- Holds the front capsule in a desktop microphone, and keeps knocks on the desk out of the recording.
- Datum: the middle of a slot in the plastic deck below, on the deck's top face. The slot is 8.5 mm front to back and 8 mm wide; the deck is 2 mm thick. The edge of a circuit board crosses under the slot, 4 mm below the deck's underside.
- Capsule: 14 mm across, 6.5 mm long, 2 g. It looks forward, with its axis 21 mm up and its middle over the slot.
- Sound must reach the capsule's front and its rear vents, and two leads leave at the back.
- Another capsule's mount begins 12.25 mm behind the slot's middle; keep about 8 mm free before it.
- It goes in from above by hand, without glue or tools, and the capsule can be changed.
- Indoors; 50,000 a year.

Soft and snap-in at once means rubber: natural rubber, compression moulded, which lets small undercuts strip off the mould.

A ring grips the capsule. Its bore is 13.6 mm, 0.4 mm tight, and a 1 mm lip at each end keeps the capsule from sliding out. The lips leave 12 mm open at front and back, so sound reaches both faces. A cardioid capsule needs that to tell front from rear.

The ring stands on two legs about 2.5 mm thick with an open space between them. They bend easily, so less of a knock on the desk gets through to the capsule. The legs meet in a foot, 16 mm wide, that rests on the deck.

Under the foot, a plug fills the slot. Its neck is 1.6 mm high in a 2 mm deck, so foot and barb pinch the deck. The barb is 0.7 mm wider than the slot on each side, and tapers downward to push in by hand. The whole piece is 8.5 mm long, the capsule plus its lips.

CAD program (CadQuery, mm):

```python
"""Front holder.

The origin is on the capsule's axis at the rear end of the piece, 21 mm above the deck's top face and 4.25 mm behind the slot's middle.
x runs across, y up and z forward. DECK_Z (the deck's underside) and CAPSULE_Z are heights from the microphone's tilt axis.
"""

import math

import cadquery as cq

WALL = 2
DECK_Z = -4
CAPSULE_Z = 19
FRONT_CAPSULE = (14, 6.5)
HOLDER_WALL, HOLDER_LIP, HOLDER_FOOT, PLUG_W, SQUEEZE = 2.5, 1, 16, 8, 0.4


def trapezoid(width, height, angle, y):
    """Corners of a trapezoid with its wide side at y; a negative height points it down."""
    a = width / 2
    b = a - abs(height) / math.tan(math.radians(angle))
    return [(-a, y), (a, y), (b, y + height), (-b, y + height)]


def holder(d, length):
    """A ring with a lip at each end, on two soft legs; its barbed plug pinches the deck, and the capsule's rear vents stay open."""
    sole, r = DECK_Z + WALL - CAPSULE_Z, d / 2 + HOLDER_WALL
    depth = length + 2 * HOLDER_LIP
    neck = WALL - SQUEEZE

    gap = (
        cq.Workplane("XY")
        .polyline(trapezoid(HOLDER_FOOT - 2 * HOLDER_WALL - 0.6, -sole - HOLDER_WALL, 83, sole + HOLDER_WALL))
        .close()
        .extrude(depth)
    )
    plug = (
        cq.Workplane("XY")
        .center(0, sole - neck / 2)
        .rect(PLUG_W, neck)
        .extrude(depth)
    )
    barb = (
        cq.Workplane("XY")
        .polyline(trapezoid(PLUG_W + 1.4, -3, 65, sole - neck))
        .close()
        .extrude(depth)
    )
    ring = cq.Workplane("XY").circle(r).extrude(depth)
    opening = cq.Workplane("XY").circle(d / 2 - HOLDER_LIP).extrude(depth)
    seat = cq.Workplane("XY", origin=(0, 0, HOLDER_LIP)).circle((d - SQUEEZE) / 2).extrude(length)

    return (
        cq.Workplane("XY")
        .polyline(trapezoid(HOLDER_FOOT, -sole, 83, sole))
        .close()
        .extrude(depth)
        .cut(gap)
        .union(plug)
        .union(barb)
        .union(ring)
        .cut(opening)
        .cut(seat)
    )


result = holder(*FRONT_CAPSULE)
```
